A robot's arm swings between two cheeks on a turret. This is the left one. Datum: the shoulder axis, z along it, with the arm's middle plane at z = 0 and left negative; y is up.

1. The arm is 58 mm thick and turns between the cheeks.
2. A trunnion carries the arm's left bearing. It has a 46 mm spigot and a flange 72 mm across and 5 mm thick, whose seat lies at z = −44.
3. The turret's flat top is at y = −87; its radius is 102 mm.
4. A flat cable rises at x = 0, z = −70.
5. A cover over the outside has its inner face at z = −82.
6. When the turret is stopped hard, the axis is pushed 3.5 kN fore or aft.
7. The cheek must come off with turret and arm in place.
8. Forty a year.

Screws from below would be simplest, but then the turret has to come off first. I put two toes on the outside instead, screwed down from above under the cover. They stand 20 mm apart, so the cable rises between them.

The push of 3.5 kN at 87 mm height tips the cheek with 304 N m. Over its 110 mm foot, the far M8 screw takes about 3.3 kN. That bends a toe, 34 mm wide and 12 mm thick, over 13 mm: 3,300 × 13 / 816 = 53 MPa. 6061 is enough, milled in one piece. Two 5 mm dowels in the toes bring the cheek back to the same place.

The plate runs from z = −30, 1 mm clear of the arm, to −55. A 76 mm recess sinks the trunnion's flange and leaves 14 mm for its spigot and four M5 threads. Six M4 threads in the outer face hold the cover.

The model, in build123d:

```python
"""Shoulder cheek left."""

from collections import namedtuple
from math import acos, atan2, cos, degrees, dist, hypot, radians, sin
from build123d import *

PX = (1, 0, 0)
PY = (0, 1, 0)
NY = (0, -1, 0)
PZ = (0, 0, 1)
NZ = (0, 0, -1)
HERE = Location()
BOTH = (-1, 1)
LEAD_IN = 0.5
SLIP_FIT = 0.03


def polar(r, angle, about=(0, 0)):
    return about[0] + r * cos(radians(angle)), about[1] + r * sin(radians(angle))


def bolt_circle(d, count, z, start=0):
    return [(*polar(d / 2, start + 360 * k / count), z) for k in range(count)]


def frame(origin, z=PZ, x=None):
    return Plane(origin, x_dir=x or (PY if z[0] else PX), z_dir=z).location


def tangents(circles):
    """The straight runs round circles (x, y, r) taken anticlockwise; a negative r is a hollow turn."""
    runs = []
    for (x0, y0, r0), (x1, y1, r1) in zip(circles, circles[1:] + circles[:1]):
        normal = degrees(atan2(y1 - y0, x1 - x0) - acos((r0 - r1) / hypot(x1 - x0, y1 - y0)))
        runs.append((polar(r0, normal, (x0, y0)), polar(r1, normal, (x1, y1)), normal))
    return runs


def corners(points, r=0):
    """The circles that round an anticlockwise polygon; a third number is that corner's own radius."""
    circles = []
    for a, b, c in zip(points[-1:] + points[:-1], points, points[1:] + points[:1]):
        arrive = degrees(atan2(b[1] - a[1], b[0] - a[0]))
        turn = (degrees(atan2(c[1] - b[1], c[0] - b[0])) - arrive + 180) % 360 - 180
        radius = (b[2] if len(b) > 2 else r) * (1 if turn > 0 else -1)
        circles.append((*polar(radius / cos(radians(turn / 2)), arrive + 90 + turn / 2, b), radius))
    return circles


def turned(z0, outside, inside=(), edge=LEAD_IN):
    """Half section (r, z) of a round piece from steps (diameter, up to z), with a lead-in on each outer corner."""
    def chain(steps):
        starts = [z0] + [z for _, z in steps]
        return [(d / 2, z) for (d, end), start in zip(steps, starts) for z in (start, end)]
    sharp, section = chain(outside) + chain(inside or [(0, outside[-1][1])])[::-1], []
    for a, b, c in zip(sharp[-1:] + sharp[:-1], sharp, sharp[1:] + sharp[:1]):
        convex = (b[0] - a[0]) * (c[1] - b[1]) > (b[1] - a[1]) * (c[0] - b[0])
        if edge and convex and b[0] and min(dist(a, b), dist(b, c)) > 2.8 * edge:
            section += [tuple(u + (v - u) * edge / dist(b, p) for u, v in zip(b, p)) for p in (a, c)]
        else:
            section.append(b)
    return section


def wrap(circles, inset=0):
    """The outline that runs round these circles."""
    circles = [(x, y, r - inset) for x, y, r in circles]
    runs = tangents(circles)
    with BuildSketch(mode=Mode.PRIVATE) as sketch:
        with BuildLine():
            for (x, y, r), (_, arrive, a0), (leave, end, a1) in zip(circles, runs[-1:] + runs[:-1], runs):
                if dist(arrive, leave) > 1e-6:
                    sweep_angle = (a1 - a0) % 360 if r > 0 else -((a0 - a1) % 360)
                    ThreePointArc(arrive, polar(r, a0 + sweep_angle / 2, (x, y)), leave)
                Line(leave, end)
        make_face()
    return sketch.sketch


def outline(points, r=0):
    return wrap(corners(points, r))


def rect(x0, y0, x1, y1, r=0):
    return outline([(x0, y0), (x1, y0), (x1, y1), (x0, y1)], r)


def centred(w, h, r=0, at=(0, 0)):
    return rect(at[0] - w / 2, at[1] - h / 2, at[0] + w / 2, at[1] + h / 2, r)


def discs(d, *centres):
    with BuildSketch(mode=Mode.PRIVATE) as sketch:
        with Locations(*[c[:2] for c in centres or [(0, 0)]]):
            Circle(d / 2)
    return sketch.sketch


def pad(sketch, z0, z1, on=Plane.XY, mode=Mode.ADD):
    extrude(on.offset(z0) * sketch, amount=z1 - z0, dir=on.z_dir, mode=mode)


def cut(sketch, z0, z1, on=Plane.XY):
    pad(sketch, z0, z1, on, Mode.SUBTRACT)


def spin(section, *places, mode=Mode.ADD):
    """A half section revolved about Z, at each place."""
    with BuildPart(mode=Mode.PRIVATE) as body:
        with BuildSketch(Plane.XZ):
            Polygon(*section, align=None)
        revolve(axis=Axis.Z)
    with Locations(*places or [HERE]):
        add(body.part, mode=mode)


def seat(d, mouth, floor, *places):
    """A bore with a lead-in at its mouth."""
    step = LEAD_IN if floor > mouth else -LEAD_IN
    spin([(0, mouth), (d / 2 + LEAD_IN, mouth), (d / 2, mouth + step), (d / 2, floor), (0, floor)], *places, mode=Mode.SUBTRACT)


CAP = "Cap screw"
SUNK = "Countersunk screw"
PITCH = {3: 0.5, 4: 0.7, 5: 0.8, 6: 1, 8: 1.25, 10: 1.5, 12: 1.75}
CLEARANCE = {3: 3.4, 4: 4.5, 5: 5.5, 6: 6.6, 8: 9, 12: 13.5}
CAP_HEAD = {3: (5.5, 2.5), 4: (7, 3), 5: (8.5, 4), 6: (10, 5), 8: (13, 6)}  # across, key
SUNK_HEAD = 2.24  # x d
Screws = namedtuple("Screws", "kind d length grip seats")  # grip: from the seat to where the thread begins


def screws(kind, d, length, grip, way, points):
    return Screws(kind, d, length, grip, [frame(p, way) for p in points])


def moved(s, *places):
    return s._replace(seats=[place * at for place in places for at in s.seats])


def clear(s, at=HERE, sink=0):
    """Clearance holes in the piece that lies at that place: their heads lie sunk by sink."""
    r = CLEARANCE[s.d] / 2
    if s.kind == SUNK:
        head = [(r, r - SUNK_HEAD * s.d / 2), (SUNK_HEAD * s.d / 2 + sink, sink), (0, sink)]
    elif sink:
        head = [(r, 0), (CAP_HEAD[s.d][0] / 2 + 0.5, 0), (CAP_HEAD[s.d][0] / 2 + 0.5, sink), (0, sink)]
    else:
        head = [(r, 0), (0, 0)]
    spin([(0, -s.grip), (r, -s.grip), *head], *moved(s, at.inverse()).seats, mode=Mode.SUBTRACT)


def tap(s, at=HERE, depth=None):
    """Tapped holes, which run four pitches past the screws' tips unless a depth is given."""
    end = s.grip + depth if depth else s.length + 4 * PITCH[s.d]
    spin([(0, -end), (s.d / 2, -end), (s.d / 2, -s.grip), (0, -s.grip)], *moved(s, at.inverse()).seats, mode=Mode.SUBTRACT)


DOWEL = (5, 16)


def dowel_holes(spots, at=HERE, spare=1, play=0):
    """Reamed holes for the dowels whose middles lie at these places."""
    d, length = DOWEL
    spin(turned(-length / 2 - spare, [(d + play, length / 2 + spare)], edge=0), *[at.inverse() * one for one in spots], mode=Mode.SUBTRACT)


DECK_Z = 220
DECK_T = 12
LEFT = -1
RIGHT = 1
TURRET_TOP = 24
SHOULDER_Z = 343
RING_T = 15
RING_Z = -4
RING_TOP = RING_Z + RING_T
CHEEK_IN = 30
CHEEK_OUT = 55
TRUNNION_FACE = 44
CHEEK_R = 55
STUB_PILOT = 46
CHEEK_FOOT = DECK_Z + DECK_T + TURRET_TOP - SHOULDER_Z
CHEEK = [(0, 0, CHEEK_R), (-CHEEK_R, CHEEK_FOOT, 0), (CHEEK_R, CHEEK_FOOT, 0)]
TOE_X, TOE_WIDTH, TOE_T, TOE_END = 27, 34, 12, -80  # the left cheek is screwed and pinned down under its cover, and comes off with the turret in place
CHEEK_SINK = 0.5  # the heads under the right cheek lie clear of the turret's ring
CHEEK_GRIP = TURRET_TOP - RING_TOP - CHEEK_SINK
CHEEK_SCREWS = {LEFT: screws(CAP, 8, 25, TOE_T, PY, [(side * 21, CHEEK_FOOT + TOE_T, -68) for side in BOTH]),
                RIGHT: screws(SUNK, 8, 30, CHEEK_GRIP, NY, [(side * 32, CHEEK_FOOT - CHEEK_GRIP, 38) for side in BOTH])}
CHEEK_DOWELS = {LEFT: [frame((side * 37, CHEEK_FOOT + 3, -68), PY) for side in BOTH], RIGHT: [frame((side * 46, CHEEK_FOOT, 46), PY) for side in BOTH]}
TRUNNION_SCREWS = screws(SUNK, 5, 16, 5, NZ, bolt_circle(58, 4, -TRUNNION_FACE - 5, 45))
SHOULDER_COVER_Z = 85
SHOULDER_COVER_SCREWS = screws(CAP, 4, 35, 26, NZ, [(x, y, 4 - SHOULDER_COVER_Z) for x, y in ((-48, -67), (48, -67), (-48, -28), (48, -28), polar(48, 35), polar(48, 145))])


def trunnion_seat():
    seat(STUB_PILOT, -TRUNNION_FACE, -CHEEK_IN)
    tap(TRUNNION_SCREWS, depth=TRUNNION_FACE - CHEEK_IN)


with BuildPart() as p:
    pad(wrap(CHEEK), -CHEEK_OUT, -CHEEK_IN)
    for side in BOTH:
        pad(centred(TOE_WIDTH, TOE_T, at=(side * TOE_X, CHEEK_FOOT + TOE_T / 2)), TOE_END, -CHEEK_OUT)
    cut(discs(76), -CHEEK_OUT, -TRUNNION_FACE)
    trunnion_seat()
    clear(CHEEK_SCREWS[LEFT])
    tap(SHOULDER_COVER_SCREWS)
    dowel_holes(CHEEK_DOWELS[LEFT], play=SLIP_FIT)

result = p.part
```
